A sheet-steel door in a machine's hood turns on two vertical pins, each 6 mm thick and 10 long, one at the top and one at the bottom. We need the piece that holds each pin to the hood: 240 a year, two per machine.

Take the pin's axis as datum, with y pointing into the hood.
- The inner face of the hood's front sheet, 1.5 mm steel, is at y = -9.5.
- The door's hinge ear has a 6.3 mm hole. It is 1.2 thick and runs 1.6 to 2.2 away from your part, with a 1.6 nylon washer in each gap. The pin has to pass right through the ear.
- The door weighs about 1 kg. People will lean on it when it is open: allow 100 N down at its free edge, 283 from the axis. The two pins are about 345 apart.

Indoor use, with paper dust.

The lower tab carries door and hand together, about 110 N, on an arm of 9.5 mm from the hood sheet. Across a section 30 mm wide and 4 mm thick that is 13 MPa, so plain S235 steel has plenty in hand. The leaning load also pulls each pin sideways with about 82 N, in the plane of the plate, where it is stiffest.

It is a flat rectangle, 30 x 20 mm, laser-cut and welded to the hood along its 30 mm edge. A bent bracket would add an operation and nothing else.

The hole is reamed to 5.98 mm, so that the 6 mm pin presses in, with a 0.5 mm lead-in on the door's side. With 4 mm of the pin in the plate, 6 mm stands out. That passes the widest gap of 2.2 mm and the 1.2 mm ear, and leaves 2.6 mm inside the door.

The model, in CadQuery:

```python
"""Hinge tab."""

import cadquery as cq

lead_in = 0.5
shell_t = 1.5
hinge_in = 11
hinge_tab = (30, 20, 4)

w, l, t = hinge_tab
bore_d = 5.98

tab = (
    cq.Workplane("XY", origin=(0, shell_t - hinge_in, 0))
    .box(w, l, t, centered=(True, False, False))
)

# A fitting bore with its lead-in.
result = (
    tab.faces(">Z")
    .workplane(origin=(0, 0, t))
    .hole(bore_d)
    .faces(">Z")
    .edges("%CIRCLE")
    .chamfer(lead_in)
)
```
